Plain bearing for the rear roller of a pool robot, one in each chassis arm. Distances run outward from the arm's inner face.

- The arm's seat is 33.0 mm across at 0 and widens by 0.55 degrees a side. It is open to the rear by a 26.6 mm slot, through which the journal enters first.
- This part is then pushed in from outside and must close the journal in. On the way it passes a hexagon 25.8 mm over its corners.
- The journal is acetal and tapers from 25.96 mm at 0 to 25.57 mm at 22.2 mm.
- The wheel's inner face lies at 22.6 mm and must not rub.
- At each end the roller has a flange, whose outer face lies 0.6 mm inward of 0. Only flanges and wheels limit its sideways play.
- Radial load is up to 110 N, directed forward, at 56 rpm.
- It runs in chlorinated water with some grit and no grease.
- The yearly need is 120,000.

A wet, ungreased bearing at 56 rpm would suit acetal, but the journal is acetal too, and acetal wears fast on acetal. The part must be moulded in unfilled PBT instead, which runs well on acetal and takes up little water. The load is light: 110 N over 26 × 21.4 mm is 0.20 MPa on average.

A gap of 0.4 mm to the wheel would be 0.2 mm too little: the roller can slide 0.6 mm before the flange at its other end meets the bushing there, so the wheel would rub first. The part is therefore 21.4 mm long, which leaves 1.2 mm. Its bore runs from 26.3 mm to 25.86 mm, following the journal's taper with about 0.3 mm of play throughout. The narrow end still clears the 25.8 mm hexagon.

Between bore and seat there is 3.4 to 3.8 mm of room. Instead of a solid ring, a sleeve 2.1 to 2.6 mm thick carries 14 ribs, which keeps the moulded wall even. The ribs follow the seat's taper with 0.08 mm of interference on the diameter. Their first 2 mm are cut back as a lead-in.

Once pressed home, the closed ring bridges the arm's slot and traps the journal. The load points forward, onto the closed side of the seat. A two-plate mould makes it.

The part in CadQuery (millimetres):

```python
"""Rear bushing. Ribbed bushing, pressed into the arm from outside; it then shuts the journal in."""

import math
import cadquery as cq

PLAY = 0.3  # on the diameter of plain bearings
GRIP = 0.08  # interference of the press fit, on the diameter; the roller's flange and the wheel also shut the part in along its axis
TRACK_Y = 175
JOURNAL_D = 26
REAR_SEAT = 33
ARM_Y = 152.4  # inner face of the rear arms
WHEEL_GAP = 1.2  # the roller slides 0.6 either way before a flange stops it


def slope(degrees):
    return math.tan(math.radians(degrees))


def turned(profile):
    """A profile of (radius, z) revolved about the z axis."""
    return cq.Workplane("XZ").polyline(profile).close().revolve(360, (0, 0), (0, 1))


length, bore, r = TRACK_Y - WHEEL_GAP - ARM_Y, (JOURNAL_D + PLAY) / 2, (REAR_SEAT + GRIP) / 2
bushing = turned([(bore, 0), (bore + 2.1, 0), (bore + 2.35, length), (bore - 0.22, length)])

grow = 2 * length * slope(0.55)
rib = (
    cq.Workplane("XY")
    .center((bore + 1 + 20) / 2, 0)
    .rect(20 - (bore + 1), 2.4)
    .workplane(offset=length)
    .rect(20 - (bore + 1) + grow, 2.4 + grow)
    .loft(ruled=True)
    .intersect(
        turned([(0, 0), (r - 0.6, 0), (r + 2 * slope(0.55), 2), (r + length * slope(0.55), length), (0, length)])
    )
)
for k in range(14):
    bushing = bushing.union(rib.rotate((0, 0, 0), (0, 0, 1), 360 * k / 14))

result = bushing
```
